We need the output shaft and last wheel of a small servo: 3.92 N·m at stall with up to 196 N of side pull at the horn, 0.98 N·m continuous, 45 rpm, in grease, 3,000 a year. Take z = 0 at the lower end of the driving pinion, which has 12 teeth, module 0.4, shift +0.6 and a 5.25 mm face, 10.9 mm from the output axis; the ratio is 3.5. Two 6 x 13 x 3.5 bearings support the shaft, the lower at -1.3 to 2.2 turning on its outer ring, the upper at 8.5 to 12.0 turning on its inner ring, and both must slide off by hand. A standard 25-tooth, 5.9 mm horn spline with an M3 screw ends at 17.5 beyond a housing face at 13.15, a magnet carrier with a 3 mm stem is pressed in from below, and a neighbouring wheel leaves a radius of 3.6 mm free from 5.25 to 8.25.

At stall the teeth carry 3.92 N·m / 7.89 mm = 497 N, so wheel and shaft are one piece of 16MnCr5. It is turned, hobbed, case-hardened with its thread plugged and ground on the bearing seats. The ratio gives 42 teeth, with a 5 mm face.

The lower bearing fits inside the wheel. Its 13.006 mm recess leaves 1.26 mm under the tooth roots, and a 14.6 mm skirt carries the recess down over nearly the whole ring. The upper seat is 5.994 mm. Both fits have 0.006 mm play, so the gear lifts out without force through the balls.

Between wheel and upper bearing the neck is 6.8 mm across, 0.2 mm clear of the neighbouring wheel. It stops 0.1 mm short of the inner ring for end float.

The spline is slotted, so the tool needs somewhere to run out: a half-round groove of 5.1 mm, hidden below the housing face. Shear there, round the M3 thread, is 171 MPa at stall.

The model, in CadQuery:

```python
"""Output gear. The wheel's underside lies on z = 0; its skirt and recess take the lower bearing."""

import math
import cadquery as cq

EDGE = 0.2
LEAD_IN = 0.3
WINDOW_TOP = 28.6
OUTPUT_WHEEL = (0.4, 42, -0.34, 17.3, 0.008)
PRESSURE_ANGLE = 20
GEAR_LEAD = 0.15
OUTPUT_WHEEL_B = 5
SPLINE_TEETH, SPLINE_D, SPLINE_ROOT_D, SPLINE_LAND, SPLINE_TOP, SPLINE_EDGE = 25, 5.9, 5.3, 0.1, 47.4, 0.45  # 25T servo horn spline
GROOVE_D, GROOVE_R = 5.1, 0.5  # half-round groove inside the boss, where the slotting tool and its chips leave the spline
HORN_THREAD_D, HORN_THREAD_PITCH, HORN_THREAD_DEPTH, HORN_DRILL_DEPTH = 3, 0.5, 5, 6.2  # M3 horn screw
BEARING_BORE, BEARING_D, BEARING_W, RING_T = 6, 13, 3.5, 0.9  # both are 618/6, open, and run in the gears' grease
UPPER_BEARING_Z, OUTPUT_Z, NECK_D, NECK_R, SKIRT_D, SKIRT_H = 38.4, 29.9, 6.8, 0.3, 14.6, 1.2
RING_SLIP = 0.006
RING_RELIEF = 0.2
OUTPUT_PLAY = 0.1
STEM_BORE = 3
STEM_DEPTH = 3
LOWER_BEARING_Z, RELIEF_D = WINDOW_TOP, BEARING_D - 2 * RING_T  # a shoulder relieved to this diameter touches the outer ring only
LOWER_SEAT_D, OUTPUT_JOURNAL_D = BEARING_D + RING_SLIP, BEARING_BORE - RING_SLIP  # H6 and g5
RECESS_DEPTH, NECK_TOP, JOURNAL_TOP = (z - OUTPUT_Z for z in (LOWER_BEARING_Z + BEARING_W, UPPER_BEARING_Z - OUTPUT_PLAY, UPPER_BEARING_Z + BEARING_W))


def polar(r, angle):
    return r * math.cos(angle), r * math.sin(angle)


def root_d(gear):
    module, teeth, shift, *_ = gear
    return module * (teeth - 2.5 + 2 * shift)


def spline_points():
    """Straight-sided serrations, counter-clockwise from the first tooth on +X."""
    pitch, land = 2 * math.pi / SPLINE_TEETH, SPLINE_LAND / SPLINE_D
    tooth = ((SPLINE_D, -land), (SPLINE_D, land), (SPLINE_ROOT_D, pitch / 2 - land), (SPLINE_ROOT_D, pitch / 2 + land))
    return [polar(d / 2, k * pitch + angle) for k in range(SPLINE_TEETH) for d, angle in tooth]


def gear_outline(gear):
    """Involute teeth, the first on +X, with radial flanks below the base circle."""
    module, teeth, shift, full_d, thinning = gear
    alpha, pitch = math.radians(PRESSURE_ANGLE), 2 * math.pi / teeth
    base, root, tip = module * teeth / 2 * math.cos(alpha), root_d(gear) / 2, full_d / 2

    def half(r):
        roll = math.acos(min(base / r, 1))
        return (math.pi / 2 + 2 * shift * math.tan(alpha) - thinning / module) / teeth + math.tan(alpha) - alpha - math.tan(roll) + roll

    flank = [base + (tip - base) * (k / 5) ** 1.5 for k in range(6)]
    outline = cq.Workplane("XY").moveTo(*polar(root, -half(base)))
    for at in (k * pitch for k in range(teeth)):
        outline = (
            outline.lineTo(*polar(base, at - half(base)))
            .spline([polar(r, at - half(r)) for r in flank[1:]], includeCurrent=True)
            .threePointArc(polar(tip, at), polar(tip, at + half(tip)))
            .spline([polar(r, at + half(r)) for r in flank[-2::-1]], includeCurrent=True)
            .lineTo(*polar(root, at + half(base)))
            .threePointArc(polar(root, at + pitch / 2), polar(root, at + pitch - half(base)))
        )
    return outline.close()


top, groove = SPLINE_TOP - OUTPUT_Z, JOURNAL_TOP + GROOVE_R
spline_cone = cq.Solid.makeCone(
    SPLINE_D / 2 - SPLINE_EDGE + top - JOURNAL_TOP, SPLINE_D / 2 - SPLINE_EDGE, top - JOURNAL_TOP, pnt=cq.Vector(0, 0, JOURNAL_TOP)
)
spline = (
    cq.Workplane("XY", origin=(0, 0, groove))
    .polyline(spline_points())
    .close()
    .extrude(top - groove)
    .intersect(cq.Workplane(obj=spline_cone))
)
groove_ring = cq.Workplane("XZ").moveTo(GROOVE_D / 2 + GROOVE_R, groove).circle(GROOVE_R).revolve(360, (0, 0), (0, 1))

# lower bearing seat, ring relief and stem bore
recess_top = RECESS_DEPTH + RING_RELIEF
recess = (
    cq.Workplane("XZ")
    .polyline([
        (0, -SKIRT_H),
        (LOWER_SEAT_D / 2 + LEAD_IN, -SKIRT_H),
        (LOWER_SEAT_D / 2, -SKIRT_H + LEAD_IN),
        (LOWER_SEAT_D / 2, RECESS_DEPTH),
        (RELIEF_D / 2, RECESS_DEPTH),
        (RELIEF_D / 2, recess_top),
        (STEM_BORE / 2 + GEAR_LEAD, recess_top),
        (STEM_BORE / 2, recess_top + GEAR_LEAD),
        (STEM_BORE / 2, recess_top + STEM_DEPTH),
        (0, recess_top + STEM_DEPTH),
    ])
    .close()
    .revolve(360, (0, 0), (0, 1))
)

gear = (
    cq.Workplane("XY")
    .circle(OUTPUT_JOURNAL_D / 2)
    .extrude(JOURNAL_TOP)
    .faces(">Z")
    .chamfer(EDGE)
    .union(cq.Workplane("XY").circle(OUTPUT_JOURNAL_D / 2 - EDGE).extrude(groove))
    .union(cq.Workplane("XY").circle(NECK_D / 2).extrude(NECK_TOP))
    .union(gear_outline(OUTPUT_WHEEL).extrude(OUTPUT_WHEEL_B))
    .edges(cq.selectors.BoxSelector((-NECK_D, -NECK_D, OUTPUT_WHEEL_B - 0.1), (NECK_D, NECK_D, OUTPUT_WHEEL_B + 0.1), boundingbox=True))
    .edges("%CIRCLE")
    .filter(lambda e: abs(e.radius() - NECK_D / 2) < 1e-4)
    .fillet(NECK_R)
    .union(cq.Workplane("XY").circle(SKIRT_D / 2).extrude(-SKIRT_H))
    .union(spline)
    .cut(groove_ring)
    .cut(recess)
)
gear = gear.faces(">Z").workplane(origin=(0, 0, top)).hole(HORN_THREAD_D - HORN_THREAD_PITCH, HORN_DRILL_DEPTH)
gear = gear.faces(">Z").workplane(origin=(0, 0, top)).cskHole(HORN_THREAD_D, HORN_THREAD_D + 2 * EDGE, 90, HORN_THREAD_DEPTH)

result = gear
```
